A robot vacuum drags a damp cloth behind its roller. The cloth is fixed under a flat plate and comes off for washing. Plan positions are from the robot's centre, x backward.

- The plate's underside is 3 above the floor. Its front edge is at x = 80, with two ears that reach forward to x = 66 between 108 and 138 on each side.
- The plate's rear edge is an arc of radius 171. Its flat underside ends at radius 168.5, and the edge slopes up from there. A skid under it, at x = 159 to 168 on the centre line, must stay free to reach the floor.
- Water comes through two 2 mm holes at x = 84.4, 65 to each side.
- Press on the floor with a few newtons only: the wheels need the rest of the weight.
- Hook tape on the plate holds the cloth.
- Needed: 60,000 a year, before spares.

In a 3 mm gap the cloth must be thicker than the gap to wipe, yet soft enough not to lift the robot. Quilted microfibre 4 thick is squeezed by 1. That should press with 2 to 4 N, to be tested, spread over about 157 cm²: the outline's 178 less 21 for its welded edge. Its looped face also grips the hook tape, so nothing has to be sewn on.

The outline follows the plate: a straight front, both ears, and an arc of radius 169.5 at the sides, 1 past the flat underside and 1.5 inside the plate's edge. The back is cut straight at x = 150, which leaves the skid 9 mm of free room.

The water holes lie 4.4 behind the front edge. Fresh water therefore enters where the cloth first meets the floor and spreads backward as it is dragged.

A flat outline with no holes is one stroke of a steel-rule die. Cut raw, though, the quilting would fray and its layers part in the wash. So a band 3 wide is first welded by ultrasound along the outline, and the die cuts through the weld's outer edge. The band is thinner than the pile and stays off the floor. The model leaves it out and is 4 thick right to the edge.

The model, in build123d:

```python
"""Mop cloth."""

import math
from build123d import *

DRAFT = 0.6
MOP_R = 171
MOP_X = 80
MOP_EAR = (66, 108, 138)
CLOTH_END = 150
CLOTH_T = 4  # in a gap of 3, so that the robot leans on its pile with the 2 to 4 N that the wheel springs leave


def mirrored(corners):
    return [(c[0], -c[1], *c[2:]) for c in reversed(corners)]


def outline(corners, inset=0.0, z=0.0):
    """A closed sketch through corners (x, y) or (x, y, radius), anticlockwise, offset inward by inset."""
    spots, runs = [Vector(c[0], c[1], z) for c in corners], []
    for k, corner in enumerate(corners):
        a, b = (spots[k] - spots[k - 1]).normalized(), (spots[(k + 1) % len(spots)] - spots[k]).normalized()
        inward = Vector(-a.Y - b.Y, a.X + b.X) / (1 + a.dot(b))
        tip, hand = spots[k] + inward * inset, math.copysign(1, a.cross(b).Z)
        if len(corner) > 2 and corner[2]:
            r = max(corner[2] - hand * inset, 0.2)
            reach = r * abs(a.cross(b).Z) / (1 + a.dot(b))
            runs.append((tip - a * reach, tip + (inward - inward.normalized()) * (hand * r), tip + b * reach))
        else:
            runs.append((tip,))
    edges = []
    for run, following in zip(runs, runs[1:] + runs[:1]):
        edges += [Edge.make_three_point_arc(*run)] if len(run) > 1 else []
        edges += [Edge.make_line(run[-1], following[0])] if (run[-1] - following[0]).length > 1e-6 else []
    return Wire(edges)


def lean(height, draft=DRAFT):
    return abs(height) * math.tan(math.radians(draft))


def pad(corners, z0, z1, draft=DRAFT, inset=0.0, on=Plane.XY):
    """An outline extruded from z0 to z1; it narrows toward z1 by the draft."""
    if not draft:
        return on * Solid.extrude(Face(outline(corners, inset, z0)), (0, 0, z1 - z0))
    return on * Solid.make_loft([outline(corners, inset, z0), outline(corners, inset + lean(z1 - z0, draft), z1)], ruled=True)


def peg(at, d, z0, z1, draft=DRAFT, on=Plane.XY):
    """A round post or hole, d across at z0, that narrows toward z1 by the draft."""
    base = Plane((*at, z0), x_dir=(0.6, 0.8, 0), z_dir=(0, 0, z1 - z0))
    return on * (Solid.make_cone(d / 2, d / 2 - lean(z1 - z0, draft), abs(z1 - z0), base) if draft else Solid.make_cylinder(d / 2, abs(z1 - z0),
        base))


def join(*solids):
    add(list(solids))


def mop_plan(end=200):
    x, y0, y1 = MOP_EAR
    right = [(end, 160), (MOP_X, 160), (MOP_X, y1), (x, y1, 4), (x, y0, 4), (MOP_X, y0)]
    return right + mirrored(right)


with BuildPart() as cloth:
    join(pad(mop_plan(CLOTH_END), 0, CLOTH_T, 0) & peg((0, 0), 2 * MOP_R - 3, 0, CLOTH_T, 0))

result = cloth.part
```
